Needed: the part that joins a jar's glass lid to its hinge and gives the latch something to pull on. Take the lid's axis and its groove's mid-height as datum, x toward the latch, z up.

- **Lid:** groove root radius 42.05 mm, lip above it 45 mm, flat shelf below at z -1.15 mm. The flange reaches radius 47.7; its rounded edge ends the shelf's flat at radius 45.5.
- **Hinge:** two 2.3 mm pins on a cross axis at x -58.5, z -19.5. They run from y ±8.2 outward to legs whose inner faces are at ±13.1.
- **Latch:** a 2.3 mm cross bar, 26.3 mm clear between its legs, comes down from above at x 50.2. It pulls with 80 N, 300 N at the peak, and must not slide off outward.

The hinge side holds the lid down with 70 N. The lid swings right back past upright, and users take it off for washing without tools. Yearly need: 200,000.

One sprung wire can grip the groove, reach the latch and hook the hinge, so there is nothing to join. It is 2.3 mm stainless spring wire (301) from a CNC former, its ring formed tight to grip the lid.

The ring runs at 43.2 mm radius and rests on the shelf. In its middle two strands, 18 mm apart, run out as a nose. From x 50.8 the nose climbs at 22°, which stops the latch bar sliding off. The bar bears 5.6 mm beyond the shelf's flat: at the peak 150 x 5.6 / 1.19 = 700 MPa a strand, within spring wire's reach.

The ends drop 21.85 mm, leaning outward 11°, and turn up as hooks 4.5 mm wide inside. Their bottoms pull up on the pins. The 13 mm tails carry the lid while it stands upright. The hooks sit at y ±11.2, 0.7 mm inside the legs, and come off when pinched together.

The model, in OpenSCAD:

```openscad
// Lid band, drawn as it sits on the lid; its ring is formed tighter than this.

$fn = 96;
RING_FN = 240;  // for the ring's large radius

GASKET_T = 3;
SQUEEZE = 0.5;  // the rim's ridge sinks this far into it under the wires' 150 N
RIM_Z = 108;
NECK_Z = 95.5;
BAND_H = 7;
LID_RING = 43.2;  // centre line of the lid band
WIRE = 2.3;  // diameter
CURL = 3;  // centre-line radius of the hooks' bends
BEND = 3.5;  // corners: one wire diameter inside, for spring wire
RUN = 5;  // from the ring to its first corner
END_CHAMFER = 0.3;
SEATED = WIRE + 0.05;  // from a pin's centre to the wire that it bears on
HINGE_X = -58.5;
HINGE_RISE = 2.5;
HOOK_Y = 11.2;
HOOK_W = 7.6;
HOOK_TAIL = 13;
HOOK_CORNER = 4;
HOOK_LEAN = 11;  // degrees from upright
HOOK_CLOSE = 3;
NOSE_X = 50.8;
NOSE_Y = 9;
NOSE_TIP = 6.2;
NOSE_ROUND = 5.3;
NOSE_LIFT = 22;  // degrees; the raised tip keeps the latch bar on
LID_Z = RIM_Z + GASKET_T - SQUEEZE;
BAND_Z = LID_Z + BAND_H;
HINGE = [HINGE_X, 0, NECK_Z + HINGE_RISE];

function unit(v) = v / norm(v);

// Unit vector in the XZ plane, so many degrees from +x toward +z.
function way(angle) = [cos(angle), 0, sin(angle)];

// Unit vector in the XY plane, so many degrees from +x toward +y.
function around(angle) = [cos(angle), sin(angle), 0];

// Angle off the x axis at which the wire leaves the ring for a corner at y.
function leaving(y) = asin(y / norm([LID_RING, RUN])) + atan2(RUN, LID_RING);

// Paths are lists of stations, each a [point, direction] pair.

// Clockwise arc of the ring.
function ring_arc(from, to) =
    let (steps = ceil((from - to) / 360 * RING_FN))
    [for (i = [0 : steps])
        let (angle = from + (to - from) * i / steps)
        [around(angle) * LID_RING, around(angle - 90)]];

// Arc at one corner of a polyline in space.
function bend(before, corner, after, radius) =
    let (
        into = unit(corner - before),
        out = unit(after - corner),
        turn = acos(into * out),
        side = unit(out - into * (into * out)),
        arc_start = corner - into * radius * tan(turn / 2),
        steps = ceil(turn / 360 * $fn)
    )
    [for (i = [0 : steps])
        let (a = turn * i / steps)
        [arc_start + radius * (into * sin(a) + side * (1 - cos(a))),
         into * cos(a) + side * sin(a)]];

// Arcs at all inner corners of an open polyline.
function rounded(points, radii) =
    [for (i = [0 : len(radii) - 1])
        each bend(points[i], points[i + 1], points[i + 2], radii[i])];

// The same path on the other side of the XZ plane, in reverse order.
function mirrored(path) =
    [for (i = [len(path) - 1 : -1 : 0])
        let (p = path[i][0], d = path[i][1])
        [[p.x, -p.y, p.z], [-d.x, d.y, -d.z]]];

// Hooks round the hinge pins at its ends; the nose in its middle.
function lid_band_path() =
    let (
        drop = BAND_Z - HINGE.z + SEATED,
        heel = [HINGE_X - HOOK_W / 2, HOOK_Y, -drop],
        toe = heel + way(0) * HOOK_W,
        shoulder = heel + [drop * tan(HOOK_LEAN), 0, drop],
        nose = [NOSE_X, NOSE_Y, 0],
        tip = nose + way(NOSE_LIFT) * NOSE_TIP,

        start = leaving(NOSE_Y),
        stop = 180 - leaving(HOOK_Y),
        ring_start = around(start) * LID_RING,
        ring_stop = around(stop) * LID_RING,
        latch = ring_start - around(start + 90) * RUN,
        hinge = ring_stop + around(stop + 90) * RUN,

        tail = toe + way(90 + HOOK_CLOSE) * HOOK_TAIL,
        down = unit(toe - tail),
        hook = [tail, toe, heel, shoulder, hinge, ring_stop],
        hook_radii = [CURL, CURL, HOOK_CORNER, BEND],
        half_nose = [ring_start, latch, nose, tip, [tip.x, -tip.y, tip.z]],
        nose_radii = [BEND, BEND, NOSE_ROUND],

        half = concat(
            [[tail, down], [tail + down * END_CHAMFER, down]],
            rounded(hook, hook_radii),
            ring_arc(stop, start),
            rounded(half_nose, nose_radii)
        )
    )
    concat(half, mirrored(half));

// Turns a normal of direction d0 along with the wire, to direction d1.
function carried(normal, d0, d1) =
    normal - (d0 + d1) * (normal * d1) / (1 + d0 * d1);

// Round wire along a path; its first and last steps are the end chamfers.
module wire(path, normal) {
    n = $fn;
    last = len(path) - 1;
    normals = [
        for (i = 0, u = normal;
             i <= last;
             u = carried(u, path[i][1], path[min(i + 1, last)][1]), i = i + 1)
            u
    ];
    points = [
        for (i = [0 : last])
            let (
                r = WIRE / 2 - (i == 0 || i == last ? END_CHAMFER : 0),
                u = normals[i],
                v = cross(path[i][1], u)
            )
            for (j = [0 : n - 1])
                path[i][0] + r * (u * cos(360 * j / n) + v * sin(360 * j / n))
    ];
    sides = [
        for (i = [0 : last - 1], j = [0 : n - 1])
            let (
                a = i * n + j,
                b = i * n + (j + 1) % n
            )
            each [[a, a + n, b + n], [a, b + n, b]]
    ];
    first_end = [for (j = [1 : n - 2]) [0, j, j + 1]];
    last_end = [for (j = [1 : n - 2]) [last * n, last * n + j + 1, last * n + j]];

    polyhedron(points, concat(first_end, sides, last_end), convexity = 10);
}

wire(lid_band_path(), [0, 1, 0]);
```
